A toothed belt pulls a carriage along two rails. This part hangs under the carriage and joins the belt to it.

- Datum: carriage underside, at the middle of the belt clamp; x along the travel.
- Belt: 9 mm wide, standing on edge, its centre 14.5 below the underside. Its smooth back lies against this part.
- A toothed clamp plate, 40 x 20, presses the belt from the other side with four M3 screws at x ±15, 7 above and below the belt's centre.
- Carriage: two M4 screws from above at x -26 and 7.5, in a line 4 mm behind the belt's back. The beam of an arm lies across the carriage's top between them, from x -19.5 to 2.5.
- Belt pull: up to 100 N either way.
- Room: 26 mm under the carriage, and 11.65 mm from the belt's back to a rail block.
- Quantity: 100 a year.

This is a plain block of 6061, milled from flat bar to 52 x 8 x 24.5 mm. The 8 mm thickness puts the M4 threads in the middle with 2 mm of metal on each side, and leaves 3.65 mm to the rail block. The height backs the whole clamp plate and stays 1.5 mm clear of what lies below.

The block runs from x -32 to 20. It covers the clamp on the right and reaches past the outlying M4 screw on the left.

A 100 N pull acts 14.5 mm below the carriage. Over screws 33.5 mm apart, that adds about 43 N to one of them, which is little for M4. The M3 holes are tapped right through, so the clamp needs no nuts in the narrow gap behind. The two top holes are drilled in a jig.

CAD program (build123d, mm):

```python
"""X belt lug. y = 0 is the middle of its thickness; the belt's back lies at y = 4."""

from build123d import *

DOWN = (Align.CENTER, Align.CENTER, Align.MAX)
RIGHT = (1, 0, 0)
REAR = (0, 1, 0)
ABOVE = (0, 0, 1)
PITCH = {3: 0.5, 4: 0.7, 5: 0.8, 6: 1.0}
RAIL15 = dict(w=15, h=15, waist=11, pitch=60, hole=4.5, head=7.5, sink=5.3, top=28, gap=4.3, block_w=34, block_l=61.4, steel_l=39.4, holes=(26, 26), thread=4, deep=5)
HTD3 = dict(pitch=3, w=9, back=0.8, land=0.38, tooth=1.15, root=1.0, tip=0.5, face=10.3, flange_d=23, flange_t=1.2, hub_d=22, hub_l=7.5, idler_w=13, grub=4, grub_z=4.5, grubs=(REAR, RIGHT))
IDLER_SPACER = 5
BED_Z = 186
BED_RIB = 2
X_BELT_Z = BED_Z + BED_RIB + IDLER_SPACER + HTD3["idler_w"] / 2
CARRIAGE_Z = BED_Z + RAIL15["top"]
X_JAW_L, X_JAW_H, X_JAW_HOLES = 40, 20, (30, 14)
X_LUG_X, X_LUG_T, X_LUG_SCREWS_X = (-32, X_JAW_L / 2), 8, (-26, 7.5)  # its screws flank the beam, so the belt is changed with the arm in place
X_LUG_H = CARRIAGE_Z - X_BELT_Z + X_JAW_H / 2


def facing(point, way, x=None):
    """A place whose z points the given way."""
    return Location(Plane(origin=point, z_dir=way, x_dir=x or (REAR if abs(way[0]) == 1 else RIGHT)))


def corners(w, h):
    return [(x * w / 2, y * h / 2) for x in (-1, 1) for y in (-1, 1)]


def block(x, y, z, mode=Mode.ADD):
    """A box between two limits on each axis."""
    with Locations((sum(x) / 2, sum(y) / 2, sum(z) / 2)):
        Box(abs(x[1] - x[0]), abs(y[1] - y[0]), abs(z[1] - z[0]), mode=mode)


def span(length, middle=0):
    return middle - length / 2, middle + length / 2


def drill(d, depth, places, way=ABOVE):
    """Holes sunk into the face that looks the given way."""
    with Locations(*[facing(p, way) for p in places]):
        Cylinder(d / 2, depth, align=DOWN, mode=Mode.SUBTRACT)


def tap(d, depth, places, way=ABOVE):
    """Blind threads, drilled three pitches deeper."""
    drill(d, depth, places, way)
    drill(d - PITCH[d], depth + 3 * PITCH[d], places, way)


with BuildPart() as lug:
    block(X_LUG_X, span(X_LUG_T), (-X_LUG_H, 0))
    drill(3, X_LUG_T, [(x, X_LUG_T / 2, X_BELT_Z - CARRIAGE_Z + z) for x, z in corners(*X_JAW_HOLES)], REAR)
    tap(4, 8, [(x, 0) for x in X_LUG_SCREWS_X])

result = lug.part
```
